Status lamps on a mobile robot shine through slots in its painted 1.5 mm steel covers, and each slot needs a window that spreads the light and ends flush outside. The slot is 146 x 16 mm with round ends; slots follow each other at 178 mm pitch. The lamp board lies 10 mm behind the cover's inner face. Next to the last slot, 99 mm from its middle, is a lock nut 31 mm over its corners. The window is fitted from behind and must not be pushed out or in by a finger. Dry indoor air and wiping. Six a robot, 1,800 a year.

Opal acrylic spreads the light of single lamps into an even bar. At 1,800 a year the piece is routed from sheet, which needs no mould.

It has a step. The front part, 145.2 x 15.2 mm and 1.5 mm thick, fills the slot flush with 0.4 mm of play all round for paint and position. Behind it a rim, 152 x 22 mm and 2.5 mm thick, reaches 3 mm past the slot and is taped to the cover's back. The tape holds it against a finger from outside, and the rim can't pass outward through the slot.

The total of 4 mm leaves 7.5 mm to the lamp board, room for the light to spread. The rims of neighbouring windows stay 26 mm apart, and the lock nut is cleared by 7 mm.

CAD program (build123d, mm):

```python
"""Side diffuser."""

from build123d import *

SKIN = 1.5
LIGHT_H, DIFFUSER_T, DIFFUSER_RIM, DIFFUSER_PLAY = 16, 4, 3, 0.8
SIDE_LIGHT_L = 146
length = SIDE_LIGHT_L

with BuildPart() as lens:
    with BuildSketch():
        SlotOverall(length - DIFFUSER_PLAY, LIGHT_H - DIFFUSER_PLAY)
    extrude(amount=-SKIN)
    with BuildSketch(Plane.XY.offset(-SKIN)):
        SlotOverall(length + 2 * DIFFUSER_RIM, LIGHT_H + 2 * DIFFUSER_RIM)
    extrude(amount=SKIN - DIFFUSER_T)

result = lens.part
```
